Guests' food and parcels ride in this tub, the lining of a delivery robot's lower compartment. Goods weigh up to 7.5 kg, and drinks get spilt.

Take the mouth plane and the top of the steel deck as datums. The tub stands on the deck and slides in from the front, between uprights 334 mm apart and under a shelf flange 260 mm up. On the deck beneath it stand two screw heads, 10.5 mm across and 3.3 mm high, 92 mm each side of centre and 91 mm behind the mouth, and four nuts 2 mm high, 150 mm each side of centre, 46 and 356 mm behind the mouth. A front panel's lip reaches 9 mm into the mouth. Outside, the lip is 324 × 239 mm with 22 mm corners, and its underside is 8 mm above the deck; its upper face is 10 mm above the deck. The joint is sealed with a bead that wants about 1 mm.

Behind, 402 mm from the mouth, stands a 3 mm steel flange with two 4.5 mm holes, 58 mm each side of centre and 28 mm above the deck. Inside we want at least 300 × 215 mm all the way back, 380 mm deep. Yearly need: 3,000.

A seamless tub with rounded corners is easiest to wipe, so it is one ABS moulding with 3 mm walls. The core draws out through the mouth, which asks for 0.6 degrees of draft. I lean the whole tub by the same angle, so the floor is level and the roof slopes by twice as much.

Inside it measures 326 × 241 mm at the mouth and about 318 × 233 mm at the back, 388 mm deep. That leaves 1 mm round the lip for the sealant. The floor lies 7 mm above the deck, 3 mm below the lip's upper face, so about 0.3 l stays in while the tub stands level.

Three runners, 115 mm apart, carry the floor on the deck. They hold its underside 4 mm up, 0.7 mm over the screw heads. Under 7.5 kg spread evenly, the floor sags about 0.3 mm between them, and still clears the heads.

The runners' sides lie along the draw for 373 mm, so they would drag in a plain two-part mould. Draft along that draw would widen each runner from 2 mm at the back to 9.8 mm at the mouth, over three times the wall, and leave sink marks in the floor. So the tool has a slide under the floor, as long as the runners, which forms them and draws downward before the tub leaves the core. It travels 10 mm, because the runners are 4 mm high and rise by 3.9 mm over their length in the tool. Their sides narrow toward the deck by 0.6 degrees, to come free of the slide.

Two bosses on the back reach the flange and take thread-forming screws from behind. Their 3.5 mm holes are blind and leave 2.4 mm of wall, so nothing leaks out there.

CAD program (CadQuery, mm):

```python
"""Lower liner, drawn before it leans, so its floor rises toward the back by the draft.

The origin is the middle of the mouth, on top of the deck; y runs to the back and z up.
MOUTH_Y, FLANGE_Y and FLOOR_Z are places in the robot, measured from the ground between its wheels.
"""

import math
import cadquery as cq

WALL = 3
DRAFT = 0.6
BAY_W, BAY_D, BAY_R = 320, 409, 20
BAY_H = {"lower": 235, "upper": 315}
FLOOR_Z = {"lower": 280, "upper": 565}  # tops of deck and shelf
SILL = 10  # the lip's upper face over the plate that carries the tub
FASCIA_Y = 227
MOUTH_Y = -206
LINER_BOSS_X = 58
LINER_BOSS_Z = 28
LINER_L, SPRUE_STUB = BAY_D - FASCIA_Y - MOUTH_Y, 5
PLATE_T = 2
DECK_T = 3
FLANGE_Y = 199
SLOPE = math.tan(math.radians(DRAFT))


def rods(centres, d, start, end, draft):
    """Round bosses or holes along y, at centres (x, z); they narrow toward the end."""
    length = abs(end - start)
    way = cq.Vector(0, math.copysign(1, end - start), 0)
    rod = cq.Solid.makeCone(
        d / 2, d / 2 - length * math.tan(math.radians(draft)), length, cq.Vector(0, 0, 0), way
    )
    return cq.Workplane("XY").pushPoints([(x, start, z) for x, z in centres]).eachpoint(rod)


def liner_place(which):
    """A liner leans by its draft, so that its floor is level."""
    return cq.Location(cq.Vector(0, MOUTH_Y, FLOOR_Z[which]), cq.Vector(1, 0, 0), -DRAFT)


def liner_body(which, inset, start=0):
    grow = 2 * WALL - inset - start * SLOPE
    outline = (
        cq.Sketch()
        .rect(BAY_H[which] + 2 * grow, BAY_W + 2 * grow)
        .vertices()
        .fillet(BAY_R + grow)
        .reset()
    )
    return (
        cq.Workplane("ZX", origin=(0, start, SILL + BAY_H[which] / 2))
        .placeSketch(outline)
        .extrude(LINER_L + WALL - inset - start, taper=DRAFT)
        .faces(">Y")
        .edges()
        .fillet(12 - inset)
    )


def liner_boss(which):
    """Where a liner's bosses meet the flange behind it, in its own frame."""
    flange = FLANGE_Y - (DECK_T if which == "lower" else PLATE_T)
    place = cq.Location(cq.Vector(0, flange, FLOOR_Z[which] + LINER_BOSS_Z))
    return (liner_place(which).inverse * place).toTuple()[0]


which = "lower"

_, boss_y, boss_z = liner_boss(which)
bosses = [(s * LINER_BOSS_X, boss_z) for s in (-1, 1)]
end = LINER_L - 15

tub = liner_body(which, 0)
foot = 1 - (SILL + 1) * SLOPE  # half a runner's width at z = -1, before its underside is cut
for x in (-115, 0, 115):  # runners narrow downward, the way their slide draws
    tub = tub.union(
        cq.Workplane("XZ")
        .polyline([(x - foot, -1), (x + foot, -1), (x + 1, SILL), (x - 1, SILL)])
        .close()
        .extrude(-end)
    )

# they lie flat on the deck once the tub leans
underside = (
    cq.Workplane("YZ")
    .polyline([(-1, -SLOPE), (-1, -2), (end + 1, -2), (end + 1, (end + 1) * SLOPE)])
    .close()
    .extrude(BAY_W / 2, both=True)
)

result = (
    tub.cut(underside)
    .union(rods(bosses, 8, LINER_L + 1, boss_y, 1))
    .union(rods([(0, SILL + BAY_H[which] / 2)], SPRUE_STUB, LINER_L + 1, boss_y, 1))
    .cut(liner_body(which, WALL, -1))
    .cut(rods(bosses, 3.5, boss_y, LINER_L + 2.4, DRAFT))
)
```
